Needed: the bottom of a slide-in lithium battery's housing, 8,000 a year. It closes the case for good, carries the cells and backs up the connector.

- Datum: the joint with the case, z = 0; x = 0 is the front face.
- The case is 45 x 132 mm outside, with corner radii of 4 mm in front and 14 mm behind. Its opening is 40.6 x 127.6 mm.
- The battery slides on a shelf at z = -10.
- The cell pack is 37.6 x 124.6 x 67 mm and weighs 0.64 kg. It leaves the corner at the connector free over its full height: beyond y = 48 at the front and y = 52.5 farther in, back to x = 20.5. Shoulders in the case lie at z = 59.7 and must clear it by 0.5 mm.
- The connector's socket lies at y = 51 to 62, z = 0 to 22, and reaches 6.5 mm in from the front face. It is pushed inward each time the battery goes home.
- The housing must not feed a fire.

The lid is a shallow tray in flame-retardant PC-ABS, a plastic that can be welded ultrasonically to a case of the same kind. The joint then needs no screws and can't be opened by the user. The case's edge is flat; on a flat rim, with no ridge to melt first, the weld would be patchy and weak. So the rim carries an energy director, a pointed ridge 0.5 mm high and 0.6 mm wide at its foot, 1.1 mm in from the outside and all round except at the socket. It meets the middle of the case's 2.2 mm wall, and melts to a film less than 0.1 mm thick.

Its floor is 2.2 mm thick, so the pack stands at z = -7.8 and ends at 59.2, which leaves the 0.5 mm asked for. The tray's walls, about 3.4 mm thick, fit closely round the pack's foot and keep it from sliding. A lip 2 mm high enters the case with 0.15 mm of play on each side and lines up the halves for the weld. It is cut away where the socket passes.

Behind the socket stands a cradle wall, 2.2 mm thick and nearly 28 mm high, with a gusset at its back. It takes the push of the plug, which would otherwise reach the leads. The lower edges are rounded by 2.5 mm.

The part in FreeCAD (millimetres):

```python
"""Battery lid. The brief's datum lies at x = 120, z = 150 here."""

import math
import FreeCAD as App
import Part
from FreeCAD import Vector

DRAFT = 1
RIB_DRAFT = 0.6
BATTERY_X, BATTERY_Y, BATTERY_Z, BATTERY_SPLIT = (120, 165), 66, (140, 271), 150
CONTACT_Y = 56.5
CONTACT_W = 11
CONTACT_H = 22
SOCKET_DEEP = 6.5


def box(u0, u1, v0, v1, r=0):
    return [(u0, v0, r), (u1, v0, r), (u1, v1, r), (u0, v1, r)]


def inset(corners, by):
    """The same outline, further in."""
    at = [Vector(*c[:2]) for c in corners]
    turn = math.copysign(1, sum(a.cross(b).z for a, b in zip(at, at[1:] + at[:1])))
    out = []
    for k, c in enumerate(corners):
        a = (at[k] - at[k - 1]).normalize()
        b = (at[(k + 1) % len(at)] - at[k]).normalize()
        shift = Vector(-a.y - b.y, a.x + b.x, 0) * (turn * by / (1 + a.dot(b)))
        r = c[2] if len(c) > 2 else 0
        out.append((at[k].x + shift.x, at[k].y + shift.y, r and max(r - by * turn * math.copysign(1, a.cross(b).z), 0.3)))
    return out


def outline(corners, z=0):
    """A wire through corners (u, v) or (u, v, radius), at height z."""
    at, runs = [Vector(c[0], c[1], z) for c in corners], []
    for k, c in enumerate(corners):
        r = c[2] if len(c) > 2 else 0
        if not r:
            runs.append([at[k]])
            continue
        a = (at[k - 1] - at[k]).normalize()
        b = (at[(k + 1) % len(at)] - at[k]).normalize()
        half = a.getAngle(b) / 2
        runs.append([
            at[k] + a * (r / math.tan(half)),
            at[k] + (a + b).normalize() * (r / math.sin(half) - r),
            at[k] + b * (r / math.tan(half)),
        ])
    edges = []
    for run, after in zip(runs, runs[1:] + runs[:1]):
        if len(run) > 1:
            edges.append(Part.Arc(*run).toShape())
        if (after[0] - run[-1]).Length > 1e-6:
            edges.append(Part.LineSegment(run[-1], after[0]).toShape())
    return Part.Wire(edges)


def prism(corners, plane, depth, draft=0.0):
    """The outline extruded along the plane's normal, narrowing by the draft."""
    if draft:
        far = outline(inset(corners, abs(depth) * math.tan(math.radians(draft))), depth)
        solid = Part.makeLoft([outline(corners), far], True, True)
    else:
        solid = Part.Face(outline(corners)).extrude(Vector(0, 0, depth))
    solid.Placement = plane
    return solid


def rib(a, b, z0, z1, thick=1.8):
    """An upright rib from a to b."""
    run = Vector(*b) - Vector(*a)
    plane = App.Placement(Vector(a[0], a[1], z0), App.Rotation(Vector(1, 0, 0), run))
    return prism(box(0, run.Length, -thick / 2, thick / 2), plane, z1 - z0, RIB_DRAFT)


def level(z):
    return App.Placement(Vector(0, 0, z), App.Rotation())


def flank(half_width):
    """The (x, z) plane on the left side; its normal points outward."""
    return App.Placement(Vector(0, -half_width, 0), App.Rotation(Vector(1, 0, 0), 90))


def across(x):
    """The (y, z) plane at x; its normal points to the rear."""
    return App.Placement(Vector(x, 0, 0), App.Rotation(Vector(1, 1, 1), 120))


CONTACT = box(CONTACT_Y - CONTACT_W / 2, CONTACT_Y + CONTACT_W / 2, BATTERY_SPLIT + 0.1, BATTERY_SPLIT + CONTACT_H)
BATTERY_PLAN = [(BATTERY_X[0], -BATTERY_Y, 4), (BATTERY_X[1], -BATTERY_Y, 14), (BATTERY_X[1], BATTERY_Y, 14), (BATTERY_X[0], BATTERY_Y, 4)]
CASE_WALL = 2.2
CELLS_Z, SOCKET_BACK = BATTERY_Z[0] + CASE_WALL, BATTERY_X[0] + SOCKET_DEEP

deep, lip = BATTERY_SPLIT - BATTERY_Z[0], inset(BATTERY_PLAN, CASE_WALL + 0.15)
back, top = SOCKET_BACK - 0.05, BATTERY_SPLIT + CONTACT_H - 2

lid = prism(BATTERY_PLAN, level(BATTERY_SPLIT), -deep, DRAFT)
lid = lid.makeFillet(2.5, [e for e in lid.Edges if e.CenterOfMass.z < BATTERY_Z[0] + 0.01])
lid = lid.fuse(prism(lip, level(BATTERY_SPLIT), 2, 3))
director = prism(inset(BATTERY_PLAN, 0.8), level(BATTERY_SPLIT), 0.5, 30).cut(prism(inset(BATTERY_PLAN, 1.4), level(BATTERY_SPLIT), 0.5, -30))
lid = lid.fuse(director)  # energy director: melts first in the weld
lid = lid.cut(prism(inset(lip, 1.1), level(BATTERY_SPLIT + 2), CASE_WALL - deep - 2, RIB_DRAFT))
lid = lid.cut(prism(inset(CONTACT, -0.1), across(BATTERY_X[0] - 1), 6))
lid = lid.fuse(prism(box(back, back + 2.2, CONTACT_Y - 3.5, BATTERY_Y - CASE_WALL - 0.4), level(CELLS_Z), top - CELLS_Z, RIB_DRAFT))
gusset = prism([(back + 1, CELLS_Z), (back + 10, CELLS_Z), (back + 3, top - 1), (back + 1, top - 1)], flank(-CONTACT_Y + 3), -6)
lid = lid.fuse(gusset.common(rib((back, CONTACT_Y), (back + 12, CONTACT_Y), CELLS_Z, top, 2)))

result = lid.removeSplitter()
Part.show(result)
```
